A small geared motor needs a piece that joins gearbox to motor, 8,000 a year, for indoor use, carrying 1.07 N m and a 330 g motor. Measured forward from the motor's front face, the motor has a 42 mm square outline with corners on a 54 mm circle, a 22 mm pilot 2 mm high, and four M3 threads on a 31 mm square, free for 5 mm; the 36 mm round gearbox seats at 6 mm, with a 25 mm register 1.4 mm deep and four 3.4 mm holes on a 30 mm circle, on the square's centre lines, that lead to M3 threads from 19 to 25 mm. A thrust washer rests on the piece at 7 mm, a 9.3 mm gear turns through its middle, and the closed gearbox must come off the motor from the front.

Two sets of screws pass each other here. The gearbox is closed first, so its M3 screws enter from behind, with heads sunk 3.5 mm deep to stay clear of the motor. An M3 x 20 then has 4.5 mm of thread. The motor's screws enter from the front at the corners, in 6.5 mm counterbores 4 mm deep. These begin 18.7 mm from the axis, just outside the 18 mm radius of the gearbox, so a key reaches them. An M3 x 6 enters the motor by 4 of the 5 mm allowed.

A 2.3 mm deep recess takes the 2 mm pilot without touching its end. A 25 mm spigot, 1 mm high, centres the gearbox and carries the washer. The 11 mm hole clears the gear by 0.85 mm all round.

Aluminium 6061 is light and ample for 1.07 N m. Square bar gives the four flats, and turning gives the recess, the spigot and the corners. Black anodising finishes it.

CAD program (build123d, mm):

```python
"""Adapter flange. z = 0 seats on the motor's NEMA 17 flange."""

from build123d import *

FRAME = 42
CORNER_D = 54
BOLT_SQUARE = 31
PILOT_D = 22
LEAD_IN = 0.3
M3_CLEAR = 3.4
M3_HEAD_BORE = 6
ADAPTER_L = 6
CORNER_BORE_D = 6.5
CORNER_BORE_DEPTH = 4  # an M3 x 6 then ends 1 short of the motor's 5 mm of free thread
CASE_CIRCLE, CASE_BORE_DEPTH = 30, 3.5  # screws that shut the gearbox from behind
REGISTER_D = 25
REAR_SPIGOT_H = 1
PILOT_DEPTH, SUN_WAY_D = 2.3, 11
UP = (Align.CENTER, Align.CENTER, Align.MIN)


def rims(part, *where):
    """The round edges about the axis at each (diameter, height)."""
    circles = part.edges().filter_by(GeomType.CIRCLE)
    return [e for e in circles if any(abs(2 * e.radius - d) < 1e-3 and (e.arc_center - Vector(0, 0, z)).length < 1e-3 for d, z in where)]


def frame_outline(corner_d=CORNER_D, inset=0):
    """The 42 mm square with its corners turned off."""
    with BuildSketch() as outline:
        Rectangle(FRAME - 2 * inset, FRAME - 2 * inset)
        Circle(corner_d / 2 - inset, mode=Mode.INTERSECT)
    return outline.sketch


spigot, top = REGISTER_D, ADAPTER_L + REAR_SPIGOT_H
with BuildPart() as adapter:
    extrude(frame_outline(), amount=ADAPTER_L)
    Cylinder(spigot / 2, top, align=UP)
    Hole(SUN_WAY_D / 2)
    Cylinder(PILOT_D / 2, PILOT_DEPTH, align=UP, mode=Mode.SUBTRACT)
    chamfer(rims(adapter, (PILOT_D, 0), (spigot, top)), LEAD_IN)
    with Locations((0, 0, ADAPTER_L)), GridLocations(BOLT_SQUARE, BOLT_SQUARE, 2, 2):
        CounterBoreHole(M3_CLEAR / 2, CORNER_BORE_D / 2, CORNER_BORE_DEPTH)
    with Locations(Rot(180, 0, 0)), PolarLocations(CASE_CIRCLE / 2, 4):
        CounterBoreHole(M3_CLEAR / 2, M3_HEAD_BORE / 2, CASE_BORE_DEPTH)

result = adapter.part
```
